- Function: the valve in a hydraulic female coupler. A spring shuts it and the plug's valve tip pushes it open.
- Positions are from the coupler's mouth face, rearward.
- Seat: a cone at 75° to the axis, starting at 25.4 mm diameter, z 41. Oil at 200 bar behind the valve presses it shut.
- A bonded rubber ring must seal just outside the metal contact; the metal takes the load.
- Plug: face at z 36 when locked; tip at least 7.8 mm across, up to 8.5 mm proud. The tips may meet no earlier than 13 mm before home. Fully open, this valve's tip must stop 0 to 0.7 mm behind the plug's face.
- Guide: 6 mm bore, z 56.5 to 72, in an 11 mm hub whose front face is the stop.
- Spring: 11.6 mm inside, 14.6 mm outside, front end at z 46, 31 to 50 N.
- Goes in through a 29 mm bore.
- 50,000 a year; mineral oil.

Cone and stem must run true to each other, so the piece is turned from bar in one chucking. Free-cutting steel 11SMnPb30 suits that; it is zinc plated.

The tip starts at z 31.7, 4.3 mm ahead of the plug's face. The longest plug tip then meets it 12.8 mm before home. It is 8.5 mm across, enough to cover the narrowest plug tip.

The shank behind the head is 11 mm across, like the hub, and ends at z 51.5. That gives 5 mm of lift and stops the tip at z 36.7, 0.7 mm behind the plug's face. The 5.9 mm stem reaches z 68, so it is well inside the guide even when shut.

The steel cone bears from 25.4 to 26.5 mm diameter. That is 45 mm² under 11 kN, or 246 MPa. Outside it a dovetail, undercut to 25.3 mm, keys the rubber. The head is 28.7 mm, which just passes the 29 mm bore.

The model, in OpenSCAD:

```openscad
/* Poppet. */

$fn = 96;

EDGE = 0.3;
BALL_Z = 10.7;
PLUG_FACE_Z = BALL_Z + 25.3;  // of a locked plug
FLOOR_Z = PLUG_FACE_Z + 0.5;
// a wide, shallow seat passes the rated flow at a short lift
THROAT_D = 25.4;
SEAT_Z = FLOOR_Z + 4.5;
SEAT_ANGLE = 75;
// ISO 7241-A valve tip
TIP_D = 8.5;
TIP_BLEND_R = 5;
TIP_Z = PLUG_FACE_Z - 4.3;  // short, so that a usual plug's nose seals in the O-ring before the tips push
// the steel cone bears on the seat inside the rubber
CONE_D = 26.5;
HEAD_D = 28.7;
HEAD_END_Z = 46;
HEAD_CHAMFER = 1;
// a dovetail keys the rubber
SEAL_ID = 25.3;
SEAL_END_Z = 43.5;
SHANK_END_Z = 51.5;
STEM_D = 5.9;
STEM_END_Z = 68;
STEM_CHAMFER = 0.8;
HUB_D = 11;

// The point of the valve seat at this diameter.
function seat(d) = [d, SEAT_Z + (d - THROAT_D) / 2 / tan(SEAT_ANGLE)];

// Outline corners are [diameter, z] or [diameter, z, fillet radius].
POPPET_CONE = [
    [TIP_D - 2 * EDGE, TIP_Z], [TIP_D, TIP_Z + EDGE],
    [each seat(TIP_D), TIP_BLEND_R], seat(CONE_D)];
DOVETAIL = [[SEAL_ID, SEAL_END_Z, EDGE], [HEAD_D, SEAL_END_Z]];
POPPET_BACK = [
    [HEAD_D, HEAD_END_Z - HEAD_CHAMFER], [HEAD_D - 2 * HEAD_CHAMFER, HEAD_END_Z], [HUB_D, HEAD_END_Z],
    [HUB_D, SHANK_END_Z - EDGE], [HUB_D - 2 * EDGE, SHANK_END_Z], [STEM_D, SHANK_END_Z]];
POPPET_STEM = [
    [STEM_D, STEM_END_Z - STEM_CHAMFER], [STEM_D - 2 * STEM_CHAMFER, STEM_END_Z], [0, STEM_END_Z]];

function unit(v) = v / norm(v);
function point(corner) = [corner[0] / 2, corner[1]];

// The arc that rounds corner p between its neighbours a and b.
function fillet(a, p, b, r) =
    let (
        u = unit(a - p),
        v = unit(b - p),
        half = acos(u * v) / 2,
        bisector = unit(u + v),
        centre = p + bisector * r / sin(half),
        middle = atan2(-bisector[1], -bisector[0]),
        swing = sign(cross(u, v)) * (90 - half),
        steps = ceil($fn * abs(swing) / 180)
    )
    [for (i = [0 : steps])
        let (angle = middle + swing * (1 - 2 * i / steps))
        centre + r * [cos(angle), sin(angle)]];

// The half section inside a closed outline.
module section(outline) {
    polygon([
        for (i = [0 : len(outline) - 1])
            if (len(outline[i]) == 3)
                each fillet(point(outline[i - 1]), point(outline[i]), point(outline[i + 1]), outline[i][2])
            else
                point(outline[i])
    ]);
}

outline = concat([[0, TIP_Z]], POPPET_CONE, DOVETAIL, POPPET_BACK, POPPET_STEM);

rotate_extrude() section(outline);
```
